This part closes the drum under an indexing table, and carries the table's drive and its end stops. Datum: the table's axis, x forward.

- It lies inside the drum's wall: radius 312 mm, with tangent sides running to a flat back whose inside is at x = -392. It rests on a rim with M6 threads at radius 302 (±25°, ±75°, ±125°) and (-382, ±104.3).
- The table's neck, 330 mm across, turns through it.
- A gearmotor at x = -315 comes up from below. Its body is 70 mm square, with a lead outlet reaching 49 mm toward +y. Its plate has M6 threads at ±45, ±27 from its axis, and must shift to set the gears' backlash.
- Two M5 pillars stand at (-275, 62) and (-355, -62).
- Two buffers hang below on M12 screws at radius 235, at -43° and 163°. Each stops 19 J in 11 mm.
- 20 a year.

The stops decide the thickness. 19 J in 11 mm is a mean force of 1.7 kN. A buffer pushes harder the more it is squeezed, so the peak is at least twice that, 3.5 kN. It acts sideways on a screw that hangs from the plate, so I want a full M12 thread. A 15 mm plate gives it without a boss or a nut.

S235 plate, laser-cut, suits an outline of arcs and straight lines with one large hole and one window. Drilling, tapping and countersinking follow.

- The outline keeps 1 mm from the drum's wall.
- The neck's hole is 336 mm across, which leaves 3 mm all round.
- The motor's window is 74 mm square, with a bay on one side for its lead outlet.
- The drive's four holes are 9 mm for M6 screws. That gives 1.5 mm each way to set the backlash from above.
- The rim's screws are sunk flush.

The part in build123d (millimetres):

```python
"""Base top."""

import math
from typing import NamedTuple
from build123d import *

BASE_R = 320
BASE_BACK = -400
BASE_FLAT = 120
BASE_WALL = 8
PLATE_T = 15
RIM_IN = 28
PILLAR_Y = 62
MODULE = 3
GEAR_TEETH = 192
PINION_TEETH = 18
INDEX_X = -MODULE * (GEAR_TEETH + PINION_TEETH) / 2
DOG_R, DOG_ANGLE, STOP_PAST = 235, -30, 13
STOP_SCREW = 12
NECK_R = 165
MOTOR_SQUARE = 70
INDEX_SLOTS = (45, 27)
PITCH = {3: 0.5, 4: 0.7, 5: 0.8, 6: 1.0, 8: 1.25, 10: 1.5, 12: 1.75}
CLEARANCE = {3: 3.4, 4: 4.5, 5: 5.5, 6: 6.6, 8: 9, 10: 11, 12: 13.5}
UP, DOWN, AHEAD, BACK, FAR, NEAR = (Vector(v) for v in ((0, 0, 1), (0, 0, -1), (1, 0, 0), (-1, 0, 0), (0, 1, 0), (0, -1, 0)))
SIDES = (1, -1)


def sin(degrees):
    return math.sin(math.radians(degrees))


def cos(degrees):
    return math.cos(math.radians(degrees))


def corners(x, y):
    return [(x, y), (-x, y), (-x, -y), (x, -y)]


def outline(points, radius=0):
    face = Face(Wire.make_polygon(points))
    return face.fillet_2d(radius, face.vertices()) if radius else face


def arc(centre, start, end, turn=1):
    """The arc about centre, counter-clockwise or (turn = -1) clockwise."""
    a, b = (math.degrees(math.atan2(p.Y - centre.Y, p.X - centre.X)) for p in (start, end))
    middle = a + turn * (turn * (b - a) % 360) / 2
    return Edge.make_three_point_arc(start, centre + Vector(cos(middle), sin(middle)) * (start - centre).length, end)


def flipped(point):
    return Vector(point.X, -point.Y)


class Drilling(NamedTuple):
    at: Vector
    way: Vector
    d: float
    depth: float  # to the drill's point
    thread: float = 0
    pitch: float = 0
    tapped: float = 0
    sink: float = 0
    reamed: bool = False


def drilled(at, way, d, depth, reamed=False):
    """depth: of the full diameter."""
    return Drilling(Vector(at), Vector(way).normalized(), d, depth + 0.3 * d + 1, reamed=reamed)


def clear(at, way, size, depth, sunk=False):
    return drilled(at, way, CLEARANCE[size], depth)._replace(sink=2.24 * size * sunk)


def tapped(at, way, size, length, pitch=0):
    """length: what the screw needs, or the wall's thickness; the tap goes two pitches further."""
    pitch = pitch or PITCH[size]
    d = round(size - pitch + 0.001, 1)
    return Drilling(Vector(at), Vector(way).normalized(), d, length + 4 * pitch + 0.3 * d, size, pitch, length + 2 * pitch)


def drill(holes):
    cutters = []
    for hole in holes:
        r, mouth = hole.d / 2, max(hole.thread, hole.sink, hole.d) / 2
        points = [(0, -2), (mouth, -2)]
        if hole.sink:
            points += [(mouth, 0), (r, mouth - r)]
        if hole.thread:
            points += [(mouth, hole.tapped), (r, hole.tapped)]
        points += [(r, hole.depth - 0.6 * r), (0, hole.depth)]
        cutter = Solid.revolve(outline([(x, 0, z) for x, z in points]), 360, Axis.Z)
        cutters.append(cutter.moved(Plane(hole.at, z_dir=hole.way).location))
    add(cutters, mode=Mode.SUBTRACT)


TANGENT = math.degrees(math.atan2(BASE_FLAT, BASE_BACK) - math.acos(BASE_R / math.hypot(BASE_FLAT, BASE_BACK)))


def drum_plan(inset, back=None):
    """The teardrop plan of the base drum."""
    r, back = BASE_R - inset, back or BASE_BACK + inset
    touch, corner = Vector(cos(TANGENT), sin(TANGENT)) * r, Vector(back, (r - back * cos(TANGENT)) / sin(TANGENT))
    return Face(Wire([arc(Vector(), flipped(touch), touch), *Wire.make_polygon([touch, corner, flipped(corner), flipped(touch)], close=False).edges()]))


def drum_screws(inset):
    r, back = BASE_R - inset, BASE_BACK + inset
    rear = [(back, side * ((r - back * cos(TANGENT)) / sin(TANGENT) - 6)) for side in SIDES]
    return [(r * cos(a), r * sin(a)) for a in (-125, -75, -25, 25, 75, 125)] + rear


RIM_SCREWS = drum_screws((BASE_WALL + RIM_IN) / 2)
INDEX_SCREWS = corners(*INDEX_SLOTS)
PILLARS = [(side * 40, side * PILLAR_Y) for side in SIDES]
TABLE_STOPS = [(DOG_R * cos(a), DOG_R * sin(a)) for a in (DOG_ANGLE - STOP_PAST, DOG_ANGLE + 180 + STOP_PAST)]  # centres, 13 degrees past where the table's dog stands at each station; dog and buffer touch 3 degrees past it
BASE_TOP_HOLES = [
    *(tapped((*p, 0), UP, STOP_SCREW, PLATE_T) for p in TABLE_STOPS),
    *(clear((*p, PLATE_T), DOWN, 6, PLATE_T, sunk=True) for p in RIM_SCREWS),
    *(drilled((INDEX_X + x, y, PLATE_T), DOWN, 9, PLATE_T) for x, y in INDEX_SCREWS),  # oversize, to set the gears' backlash
    *(tapped((INDEX_X + x, y, PLATE_T), DOWN, 5, PLATE_T) for x, y in PILLARS),
]


def motor_window():
    """Lets a motor's square flange and its bushing through."""
    with BuildSketch() as window:
        RectangleRounded(MOTOR_SQUARE + 4, MOTOR_SQUARE + 4, 12)
        with Locations((MOTOR_SQUARE / 2, 0)):
            RectangleRounded(40, 32, 5)
    return window.sketch.face()


def base_top_blank():
    with BuildSketch() as blank:
        add(drum_plan(BASE_WALL + 1))
        Circle(NECK_R + 3, mode=Mode.SUBTRACT)
        with Locations((INDEX_X, 0)):
            add(motor_window(), rotation=90, mode=Mode.SUBTRACT)
    return blank.sketch


blank = base_top_blank()
thickness = PLATE_T
holes = BASE_TOP_HOLES

with BuildPart() as piece:
    extrude(blank, thickness, dir=UP)
    if holes:
        drill(holes)

result = piece.part
```
